Five light covers a year are needed for the top of a rescue drone, to keep sun and rotor wash off its batteries and electronics. From the cover's lower edge, four 50 mm arms leave crosswise with their axes 59 mm up; battery corners reach 297 mm from the centre at 206 mm height; two aerials 64 mm across stand 218 mm fore and aft at 300 mm, with thinner ones near the centre line at 320; and beside the front and rear arms a switch box reaches 459 mm out, 122 mm up and 68 mm sideways from the arm's axis, its upper outer edge rounded to 12 mm, and a low socket on its outer end, up to 50 mm high, reaches 475 mm out. A dish 784 mm across closes it from below, the total must stay under 364 mm because of a door, and the cover has to lift straight off with the arms in place. Eight blocks glued inside its skirt, each screwed to the dish from below, hold it.

At five a year a large thin shell is cheapest formed from sheet over a single tool. I use 4 mm ABS, which ends at about 2.85 mm. The tool is a raised one, so the inner face, next to the batteries, is the accurate one.

A dome 800 mm across and 308 mm high clears the battery corners. Making all of it tall enough for the aerials would waste material, so only a hump of 543 by 154 mm rises, to 354 mm. Four shoulders reach 562 mm out and cover the arm roots and the switch boxes. The box sets their width: with half widths of 136 and 75 mm at the foot, the inner face of a flank would pass the box's rounded edge by only 0.4 mm, and a formed sheet of this size can be a millimetre or more out. So I make them 139 and 78, which leaves about 3 mm.

Forming asks for sloping walls: 3 degrees at the skirt, 5 on the hump and 15 on the shoulders' flanks, with rounded creases. A router then cuts an arched notch in each shoulder, 56 mm wide for the 50 mm arm, wider below, and open downward so that the cover lifts off. It is painted outside.

The model, in FreeCAD:

```python
"""Canopy."""

import math

import FreeCAD as App
import Part
from FreeCAD import Vector

X = Vector(1, 0, 0)
Y = Vector(0, 1, 0)
Z = Vector(0, 0, 1)
SIDES = (-1, 1)
ARM_Z = 2095
CANOPY_Z = 2036
CANOPY_WALL = 2.85
CANOPY_DRAFT = 3
CANOPY_BLEND = 20
CANOPY_PROFILE = [(400, 0), (396, 55), (382, 111), (355, 158), (315, 200), (263, 237), (196, 273), (100, 300), (0, 308)]
CANOPY_SKIRT = 10  # the forming tool runs this far below the trimmed edge
SHOULDER_ROWS = [(300, 139, 152), (580, 78, 125)]  # reach, half width at the foot, height
SHOULDER_END, SHOULDER_LEAN, SHOULDER_DRAFT, SHOULDER_EDGE, SHOULDER_NOSE = 562, 9, 15, 28, 10
HUMP_LENGTH, HUMP_WIDTH, HUMP_TOP, HUMP_DRAFT, HUMP_EDGE = 543, 154, 354, 5, 16
ARM_NOTCH_W = 56
STEP_W, STEP_H, STEP_CORNER = 120, 33, 6  # the notch widens under the arm; its corners are rounded


def inset(points, wall, first, last):
    """A rising profile of radius and height, moved inward by wall; first and last are its directions at the ends."""
    ways = [first, *((c[0] - a[0], c[1] - a[1]) for a, c in zip(points, points[2:])), last]
    return [(r - wall * dz / math.hypot(dr, dz), z + wall * dr / math.hypot(dr, dz)) for (r, z), (dr, dz) in zip(points, ways)]


NOTCH_Z = ARM_Z - CANOPY_Z


def trim(shape, point, normal):
    """The part of shape behind the plane through point."""
    tool = Part.makeBox(2000, 2000, 2000, Vector(-1000, -1000, 0))
    tool.Placement = App.Placement(point, App.Rotation(Z, normal))
    return shape.cut(tool)


def around(shape):
    """Four copies of shape, a quarter turn apart."""
    return [shape.rotated(Vector(0, 0, 0), Z, angle) for angle in (0, 90, 180, 270)]


def shoulder_end(inward):
    """The leaning plane of a shoulder's end, moved inward."""
    normal = App.Rotation(Y, -SHOULDER_LEAN).multVec(X)
    return X * SHOULDER_END - normal * inward, normal


def dome(wall):
    lean = math.tan(math.radians(CANOPY_DRAFT))
    ways = (-lean, 1), (-1, 0)
    points = inset(CANOPY_PROFILE, wall, *ways)
    foot = Vector(points[0][0] + CANOPY_SKIRT * lean, 0, -CANOPY_SKIRT)
    top = Vector(points[-1][0], 0, points[-1][1])
    curve = Part.BSplineCurve()
    curve.interpolate(
        Points=[foot] + [Vector(r, 0, z) for r, z in points[1:]],
        InitialTangent=Vector(-lean, 0, 1).normalize(),
        FinalTangent=Vector(-1, 0, 0),
    )
    centre = Vector(0, 0, -CANOPY_SKIRT)
    wire = Part.Wire([
        curve.toShape(),
        Part.LineSegment(top, centre).toShape(),
        Part.LineSegment(centre, foot).toShape(),
    ])
    return Part.Face(wire).revolve(Vector(0, 0, 0), Z, 360)


def shoulder(wall):
    (x0, w0, h0), (x1, w1, h1) = SHOULDER_ROWS
    roof = (Vector(x0, 0, h0), Vector(h0 - h1, 0, x1 - x0).normalize())
    flanks = [
        (Vector(x0, side * w0, 0),
         Vector(w0 - w1, side * (x1 - x0), (x1 - x0) * math.tan(math.radians(SHOULDER_DRAFT))).normalize())
        for side in SIDES
    ]
    body = Part.makeBox(x1 - x0, 3 * w0, 2 * h0, Vector(x0, -1.5 * w0, -CANOPY_SKIRT))
    for point, normal in (roof, *flanks):
        body = trim(body, point - normal * wall, normal)
    body = trim(body, *shoulder_end(wall))
    top = max(body.Faces, key=lambda f: f.CenterOfMass.z)
    body = body.makeFillet(SHOULDER_EDGE - wall, sorted(top.Edges, key=lambda e: e.CenterOfMass.x)[1:3])
    end = max(body.Faces, key=lambda f: f.CenterOfMass.x)
    return body.makeFillet(SHOULDER_NOSE - wall, [e for e in end.Edges if e.CenterOfMass.z > 0])


def slot(length, width, z):
    """The outline of a slot along X, at height z."""
    r = width / 2
    c = length / 2 - r
    return Part.Wire([
        Part.LineSegment(Vector(-c, -r, z), Vector(c, -r, z)).toShape(),
        Part.Arc(Vector(c, -r, z), Vector(c + r, 0, z), Vector(c, r, z)).toShape(),
        Part.LineSegment(Vector(c, r, z), Vector(-c, r, z)).toShape(),
        Part.Arc(Vector(-c, r, z), Vector(-c - r, 0, z), Vector(-c, -r, z)).toShape(),
    ])


def hump(wall):
    length, width, top = HUMP_LENGTH - 2 * wall, HUMP_WIDTH - 2 * wall, HUMP_TOP - wall
    flare = 2 * HUMP_WIDTH * math.tan(math.radians(HUMP_DRAFT))
    body = Part.makeLoft([slot(length + flare, width + flare, top - HUMP_WIDTH), slot(length, width, top)], True, True)
    roof = max(body.Faces, key=lambda f: f.CenterOfMass.z)
    return body.makeFillet(HUMP_EDGE - wall, roof.Edges)


def canopy_body(wall):
    """Dome, shoulders and hump as one solid, moved inward by wall."""
    body = dome(wall).fuse(around(shoulder(wall))).removeSplitter()
    body = body.fuse(hump(wall)).removeSplitter()
    crown = [f for f in body.Faces if isinstance(f.Surface, Part.SurfaceOfRevolution)]
    # the dome's seam lies at y = 0 and stays sharp
    creases = [e for face in crown for e in face.Edges
               if e.CenterOfMass.z > 0 and any(abs(v.Y) > 0.01 for v in e.Vertexes)]
    return body.makeFillet(CANOPY_BLEND + wall, creases)


def arm_notch(width, drop):
    """An arch over the arm, across a shoulder."""
    x, r = SHOULDER_END - 40, width / 2
    left, right = Vector(x, -r, NOTCH_Z), Vector(x, r, NOTCH_Z)
    arch = Part.Wire([
        Part.Arc(right, Vector(x, 0, NOTCH_Z + r), left).toShape(),
        Part.LineSegment(left, left - Z * drop).toShape(),
        Part.LineSegment(left - Z * drop, right - Z * drop).toShape(),
        Part.LineSegment(right - Z * drop, right).toShape(),
    ])
    return Part.Face(arch).extrude(X * 50)


def notch_step():
    step = Part.makeBox(50, STEP_W, 2 * STEP_H, Vector(SHOULDER_END - 40, -STEP_W / 2, -STEP_H))
    return step.makeFillet(STEP_CORNER, [e for e in step.Edges if e.BoundBox.XLength > 1])


canopy = trim(canopy_body(0), Vector(0, 0, 0), Vector(0, 0, -1))
canopy = canopy.cut(canopy_body(CANOPY_WALL))
canopy = canopy.cut(around(arm_notch(ARM_NOTCH_W, NOTCH_Z + 1)))
canopy = canopy.cut(around(notch_step()))

result = canopy
Part.show(result)
```
